- Closes a metal socket in the crown of a training fetus's head, so that a student's finger feels skull and not metal.
- Socket mouth: 16.3 x 12.3 mm, corners 3.3 mm. A sprung pin stands 23.5 mm below the mouth and must not be touched.
- Round the mouth lies a metal rim, 28 x 24 mm with 5.5 mm corners, 2 mm proud of the skull.
- The skull's middle suture, a shallow groove, runs across the crown parallel to the socket's short side.
- The head slides through stretched silicone membranes, so nothing may catch.
- Pulled out by hand whenever the socket is needed, and pushed back.
- Yearly need: 400.

It has to grip without a latch, feel like skin and survive being pulled out often, so it is cast in soft silicone.

The stem is 16.5 x 12.5 mm, 0.2 mm over the socket, and holds by its own squeeze. It is 10 mm long, which leaves 13.5 mm to the sprung pin. Its oblong section also lines up the suture.

The cap is 38 mm across. The metal rim's corners reach 16.2 mm from the middle, so the cap covers them by almost 3 mm all round. Its shallow dome stands 6 mm above the metal in the middle and falls to an edge only 1.5 mm high, so that a membrane rides over it as the head comes out. A cap with a flat underside would rest on the metal and leave a 2 mm gap above the skull, which could catch if the head is drawn back. So the edge stands on the skull, round a recess for the metal rim, 28.4 x 24.4 mm with 5.7 mm corners and 2 mm deep. The dome leaves 1.4 mm of silicone over the metal's corners, and a fingernail lifts the soft edge when the plug is to come out. A groove 0.6 mm deep carries the suture on across the top.

The mould parts at the foot of the cap's edge, and both halves draw straight.

The part in build123d (millimetres):

```python
"""Skull plug. Closes the socket that takes the drive for a breech birth."""

from build123d import *

POCKET = (16.3, 12.3, 3.3)
SKULL_PLUG = (19, 6, 1.5)
SUTURE = (3, 1.2)
RECESS, RECESS_DEPTH = (28.4, 24.4, 5.7), 2  # for the metal rim round the socket

radius, height, edge = SKULL_PLUG
rim = edge - RECESS_DEPTH  # the edge stands on the skull
crown = (radius ** 2 + (height - rim) ** 2) / (2 * (height - rim))
with BuildPart() as plug:
    with BuildSketch(Plane.XZ):
        with BuildLine():
            Polyline((0, height), (0, -RECESS_DEPTH), (radius, -RECESS_DEPTH), (radius, rim))
            TangentArc((0, height), (radius, rim), tangent=(1, 0))
        make_face()
    revolve()
    with BuildSketch():
        RectangleRounded(*RECESS)
    extrude(amount=-RECESS_DEPTH, mode=Mode.SUBTRACT)
    with Locations((0, 0, height - crown)):  # the sagittal suture
        Torus(crown + SUTURE[0] - SUTURE[1] / 2, SUTURE[0], rotation=(0, 90, 0), mode=Mode.SUBTRACT)
    with BuildSketch():
        RectangleRounded(POCKET[0] + 0.2, POCKET[1] + 0.2, POCKET[2])
    extrude(amount=-10)

result = plug.part
```
